Second reduction gear of a micro servo. All heights are from the 3.6 diameter bearing face it lies on, z = 0.

- It idles on a 1.4 brass shaft, which itself turns slowly.
- Driving pinion: nylon, 9 teeth, module 0.25, shift +0.45, tip 2.94, z = -0.2 to 1.1; reduction 39:9. Its own wheel, 9.4 across, turns under this gear with its top at z = -0.2; the bearing face is cut back to 1.15 from the axis on that side to clear it.
- Driven wheel: acetal, 37 teeth, module 0.25, shift -0.21, 9.76 across, z = 1.1 to 3.5; reduction 37:10. It drops into mesh from above.
- Both neighbours turn on one axis, 6.0 away, give or take 0.05. Pressure angle 20 degrees.
- The output gear rests on top at z = 3.7 and can press down with 30 N.
- The case leaves a room 10.25 across up to z = 1.25.
- Load: 19 mN m at stall, rarely; about 1,150 rpm unloaded, reversing.
- Greased, in dry to humid air.
- Quantity: 2,000,000 a year.

The mesh with the driving pinion is the tight limit, because nylon swells. My 39-tooth wheel is moulded at 9.95 across, with its teeth 0.03 further in than their working depth. In room air it grows to about 10.0. Its tips then stand 0.05 off the pinion's roots, and 0.12 off the wall.

Humid air is the weak spot. At 90 % humidity nylon has grown by about 1.5 % from dry. The wheel is then 10.1 across and still clears the wall, but over the 6.0 between the axes the two gears have grown by 0.09. The 0.03 takes up a third of that, and the backlash of 0.025 another 0.03. The last 0.03 has to come out of the play in the two gears' bores, which leaves nothing for errors in the axes' places. Those can bring the axes 0.05 nearer, so the gear as drawn can bind in humid air.

It must be moulded in PBT instead, which grows by only about 0.1 %, with its teeth 0.01 further in rather than 0.03. The mesh then closes by 0.02, most of it the nylon pinion's. The 0.01 and the backlash take that up with 0.02 to spare, and the 0.03 in the bores makes up the 0.05. PBT yields at about 55 MPa, and the upper teeth see 41 at stall. A set with its axes at their nearest, kept at 90 % humidity, must still be seen to turn freely before the gears are released.

The smaller end sees the load: 19 / 1.28 = 15 N at the teeth. I give it ten teeth, 2.8 long, and shift them out by 0.75 module, to 3.28 across. That leaves 0.36 between tooth root and bore. The rim is thin, so I keep the bore close at 1.43 and let the shaft back it up.

Moulding both sets of teeth in one piece of nylon also makes a column, 3.7 high, that takes the 30 N from the output gear down to the bearing face. The upper teeth are chamfered for the wheel that drops in beside them. Three gate dimples lie under the wheel, outside the bearing face.

The model, in FreeCAD:

```python
"""Second gear."""

import math
import FreeCAD as App
import Part
from FreeCAD import Vector

TAB_Z = 16.5
DECK_Z = TAB_Z
FIT = 0.1
GEAR_LEAD_IN = 0.15
WELL_DEPTH = 0.3
STAGES = [(0.2, 9, 47), (0.25, 9, 39), (0.25, 10, 37), (0.35, 8, 25)]
CENTRES = [5.5, 6, 6, 6]
PINION_SHIFTS = [0.6, 0.45, 0.75, 0.8]  # in modules; they share the tooth stress between pinion and wheel
PINION_ADDENDA, PINION_DEDENDA = [1.45, 1.38, 1.56, 1.43], [0.5, 0.52, 0.52, 0.6]  # working depths in modules; in room air the contact ratios stay over 1.1 with all play taken up
PRESSURE_ANGLE, TIP_CLEARANCE, BACKLASH = 20, 0.2, 0.1  # the last two in modules
SWELL_ALLOWANCES = [0.03, 0.03, 0, 0]  # the plain nylon wheels' teeth are moulded so much further in, and grow to their working depth in room air
WHEEL_FACES = [0.7, 0.9, 2.4, 3.6]
PAD_H = 0.15
WHEEL_GAP = 0.2
TOOTH_CHAMFER = 0.3
BORE_PLAY = 0.03  # across; the bore is moulded on a ground core pin
DIMPLE_D = 1.1
DIMPLE_DEPTH = 0.15
DIMPLES = 3
DIMPLE_R = 2.9
POT_SHAFT_D = 1.4
WELL_Z = DECK_Z - WELL_DEPTH
WHEEL_Z = [WELL_Z + PAD_H + k * WHEEL_GAP + sum(WHEEL_FACES[:k]) for k in range(4)]
GEAR_GATES = [(DIMPLE_R * math.cos(math.tau * k / DIMPLES), DIMPLE_R * math.sin(math.tau * k / DIMPLES)) for k in range(DIMPLES)]


def turned(points):
    """The solid that a closed profile sweeps in a full turn about the z axis."""
    profile = Part.Face(Part.makePolygon(points + points[:1]))
    return profile.revolve(Vector(0, 0, 0), Vector(0, 0, 1), 360)


def bore(d, depth, lead_in):
    """The room of a hole from z = 0 upward, with a chamfer at its mouth."""
    return turned([
        Vector(0, 0, 0),
        Vector(d / 2 + lead_in, 0, 0),
        Vector(d / 2, 0, lead_in),
        Vector(d / 2, 0, depth),
        Vector(0, 0, depth),
    ])


def dimple(d):
    """The room of a gate's dimple in a face at z = 0 that looks down."""
    return Part.makeCone(d / 2, d / 2 - DIMPLE_DEPTH, DIMPLE_DEPTH)


def polar(r, degrees):
    return Vector(r * math.cos(math.radians(degrees)), r * math.sin(math.radians(degrees)), 0)


def involute(angle):
    return math.tan(angle) - angle


def base_radius(module, count):
    return module * count / 2 * math.cos(math.radians(PRESSURE_ANGLE))


def teeth(module, count, shift, radii, first):
    """An involute spur gear with a tooth at the angle first. The flanks work from foot to tip, and one full fillet joins each pair of feet."""
    root_r, foot_r, tip_r = radii
    pressure, base_r = math.radians(PRESSURE_ANGLE), base_radius(module, count)
    thickness = module * (math.pi / 2 + 2 * shift * math.tan(pressure) - BACKLASH / 2)

    def half_angle(r):
        return math.degrees(thickness / (module * count) + involute(pressure) - involute(math.acos(base_r / r)))

    def flank_edge(middle, side):
        curve = Part.BSplineCurve()
        curve.interpolate([polar(r, middle + side * half_angle(r)) for r in flank])
        return curve.toShape()

    step, edges = 360 / count, []
    half_gap = step / 2 - half_angle(foot_r)
    lean = half_gap + math.degrees(math.acos(base_r / foot_r))
    handle = 4 / 3 * (polar(foot_r, half_gap).x - root_r) / math.cos(math.radians(lean))
    flank = [foot_r + (tip_r - foot_r) * share for share in (0, 0.03, 0.12, 0.3, 0.6, 1)]
    for middle in (first + k * step for k in range(count)):
        edges.append(flank_edge(middle, -1))
        edges.append(Part.Arc(*(polar(tip_r, middle + side * half_angle(tip_r)) for side in (-1, 0, 1))).toShape())
        edges.append(flank_edge(middle, 1))
        gap = middle + step / 2
        feet = [polar(foot_r, gap + side * half_gap) for side in (-1, 1)]
        inward = [polar(-handle, gap + side * lean) for side in (-1, 1)]
        fillet = Part.BezierCurve()
        fillet.setPoles([feet[0], feet[0] + inward[0], feet[1] + inward[1], feet[1]])
        edges.append(fillet.toShape())
    return Part.Face(Part.Wire(edges))


def working_angle(stage):
    module, pinion, wheel = STAGES[stage]
    return math.acos(base_radius(module, pinion + wheel) / CENTRES[stage])


def mesh_radii(stage):
    """Root, foot and tip radius of a stage's pinion, and of its wheel. A flank's foot is where the mate's tip first meets it."""
    module, pinion, wheel = STAGES[stage]
    centres = CENTRES[stage]
    bases = [base_radius(module, count) for count in (pinion, wheel)]
    tips = [module * (pinion / 2 + PINION_ADDENDA[stage]), centres - module * (pinion / 2 - PINION_DEDENDA[stage])]
    rolls = [centres * math.sin(working_angle(stage)) - math.sqrt(tip ** 2 - base ** 2) for tip, base in zip(tips, bases)]
    return [(centres - tips[mate] - TIP_CLEARANCE * module, math.hypot(bases[own], max(rolls[mate], 0)), tips[own]) for own, mate in ((0, 1), (1, 0))]


def pinion_plan(stage, toward):
    """The pinion of a stage, with a tooth toward its wheel."""
    module, count, _ = STAGES[stage]
    return teeth(module, count, PINION_SHIFTS[stage], mesh_radii(stage)[0], toward)


def wheel_plan(stage, toward):
    """The wheel of a stage, shifted to suit its centres and its swelling, with a gap toward its pinion."""
    module, pinion, count = STAGES[stage]
    pressure = math.radians(PRESSURE_ANGLE)
    shift = (involute(working_angle(stage)) - involute(pressure)) * (pinion + count) / (2 * math.tan(pressure)) - PINION_SHIFTS[stage]
    allowance = SWELL_ALLOWANCES[stage]
    return teeth(module, count, shift - allowance / module, [r - allowance for r in mesh_radii(stage)[1]], toward + 180 / count)


stage = 1
wheel_toward = 180
pinion_toward = 180
top = WHEEL_Z[3]
shaft_d = POT_SHAFT_D

height, tip_r = top - WHEEL_Z[stage], mesh_radii(stage + 1)[0][2]
wheel = wheel_plan(stage, wheel_toward).extrude(Vector(0, 0, WHEEL_FACES[stage]))
pinion = pinion_plan(stage + 1, pinion_toward).extrude(Vector(0, 0, height - WHEEL_FACES[stage]))
pinion.translate(Vector(0, 0, WHEEL_FACES[stage]))
gear = wheel.fuse(pinion).removeSplitter()

# The pinion's teeth are chamfered where the next wheel slides into mesh
# The profile stands over a tooth gap, so that the cone's seam splits no tooth
gear = gear.cut(turned([
    Vector(0, tip_r - TOOTH_CHAMFER, height),
    Vector(0, tip_r + FIT, height - TOOTH_CHAMFER - FIT),
    Vector(0, tip_r + FIT, height),
]))
gear = gear.cut(bore(shaft_d + BORE_PLAY, height, GEAR_LEAD_IN))
for x, y in GEAR_GATES:
    gear = gear.cut(dimple(DIMPLE_D).translated(Vector(x, y, 0)))

result = gear
Part.show(result)
```
